Close the long side of a delivery robot's base, over its drive wheel, with one part that serves left and right. Measured from the floor, the robot's middle and the wheel's axle: end walls stand 416 mm fore and aft and stop at 196 mm from the middle; the lid's top is at 238. The wheel's outer face is at 240, its centre screw's head at 244.4, its radius 100. Castors pivot 327 fore and aft, 170 out, and sweep a radius of 89 up to 100 high. Four bonded blocks, 20 mm square, stand on the chassis at 142 high, 140 and 330 fore and aft, outer faces at 247.5. Two sonar pairs, 22 mm discs 28 apart, look out 221 fore and aft, 193 high. Stay within 260 of the middle. It meets knocks from trolleys and disinfectant wipes. 600 a year.

At 600 a year, a rounded cover over 800 mm long calls for vacuum forming: one cheap tool, and the same piece turned round fits the other side. The material is flame-retardant ABS, painted white. Forming spreads the sheet over about 1.6 times its area, so it starts at 4 mm to leave a wall of 2.5 mm on average; a 2.5 mm sheet would thin to 1.6 mm. A male tool holds the inside to size; the face stretches least, and may stand up to 1.5 mm further out than drawn.

The outer face lies 250 mm from the middle. Its inside, at 247.5 mm, meets the blocks and passes the wheel by 7.5 mm and its screw's head by 3 mm. The shell is 53 mm deep, which leaves a 1 mm seam to the end walls, and 3 degrees of draft let it off the tool. The ends turn in with a 50 mm radius, so the robot brushes past a door frame and doesn't catch.

A skirt runs down to 73 mm over the wheel. Beyond 274 mm from the axle the rim rises to 140 mm, because a castor that swings outward reaches 259 mm from the middle, past the cover.

Rim and 22.4 mm sonar holes are routed after forming, as are shallow decorative grooves, 0.6 mm deep.

CAD program (CadQuery, mm):

```python
"""Side cover."""

import math
import cadquery as cq


def cos(angle): return math.cos(math.radians(angle))


def tan(angle): return math.tan(math.radians(angle))


SIDES = (-1, 1)
HALF_W = 250
DRAFT = 3
BASE_L = 416
BASE_R = 50
SEAM_Y = 196
BASE_LOW = 140
BASE_TOP = 238
COVER_T, COVER_DEEP, COVER_EDGE, SKIRT_Z, SKIRT_X = 2.5, HALF_W - SEAM_Y - 1, 7, 73, (203, 274)
GROOVE_W, GROOVE_DEEP = 2, 0.6
GROOVES = [[(-178, 227), (-143, 192), (143, 192), (178, 227)], [(-160, 209), (160, 209)], [(-135, 179), (-20, 179)], [(-130, 164), (-60, 164)], [(-210, 88), (210, 88)]]
SONAR_D = 22
SONAR_GAP = 28
SONAR_SIDE = (221, 193)


def both_sides(points):
    return [*points, *[(-x, y) for x, y in reversed(points)]]


def twin(x, y):
    return [(x + s * SONAR_GAP / 2, y) for s in SIDES]


def side_cover_body(inset):
    """x along the robot, y up, z outward from the side."""
    draw_in = COVER_DEEP * tan(DRAFT) + inset / cos(DRAFT)
    nose, lip, lean = BASE_L - draw_in, BASE_TOP - draw_in, 100 * tan(DRAFT)
    side = (
        cq.Workplane("YZ")
        .polyline([(SKIRT_Z - 20, 10), (lip - lean / 10, 10), (lip + lean, -100), (SKIRT_Z - 20, -100)])
        .close()
        .extrude(2 * BASE_L, both=True)
    )
    return (
        cq.Workplane("XZ")
        .polyline(both_sides([(nose + lean, -100), (nose + inset * tan(DRAFT), -inset)]))
        .close()
        .extrude(-2 * BASE_TOP)
        .faces(">Z").edges("|Y").fillet(BASE_R - inset)
        .intersect(side)
        .edges()
        .filter(lambda e: e.Center().z > -90 and e.BoundingBox().ymin > lip - 10)
        .fillet(COVER_EDGE - inset)
    )


SKIRT_EDGE = [(BASE_L + 10, BASE_LOW), (SKIRT_X[1], BASE_LOW), (SKIRT_X[0], SKIRT_Z)]

skirt = (
    cq.Workplane("XY", origin=(0, 0, -COVER_DEEP))
    .polyline(both_sides([(BASE_L + 10, BASE_TOP + 10), *SKIRT_EDGE]))
    .close()
    .extrude(2 * COVER_DEEP)
    .edges("|Z").filter(lambda e: abs(abs(e.Center().x) - SKIRT_X[1]) < 0.1).fillet(8)
    .edges("|Z and <Y").fillet(12)
)

sonar_holes = (
    cq.Workplane("XY")
    .pushPoints([p for s in SIDES for p in twin(s * SONAR_SIDE[0], SONAR_SIDE[1])])
    .circle((SONAR_D + 0.4) / 2)
    .extrude(-5)
)

groove_lines = cq.Sketch()
for line in GROOVES:
    for a, b in zip(line, line[1:]):
        angle = math.degrees(math.atan2(b[1] - a[1], b[0] - a[0]))
        groove_lines = (
            groove_lines
            .push([((a[0] + b[0]) / 2, (a[1] + b[1]) / 2)])
            .slot(math.dist(a, b), GROOVE_W, angle)
            .reset()
        )
grooves = cq.Workplane("XY").placeSketch(groove_lines.clean()).extrude(-GROOVE_DEEP)

cover = (
    side_cover_body(0)
    .cut(side_cover_body(COVER_T))
    .intersect(skirt)
    .cut(sonar_holes)
    .cut(grooves)
)

result = cover
```
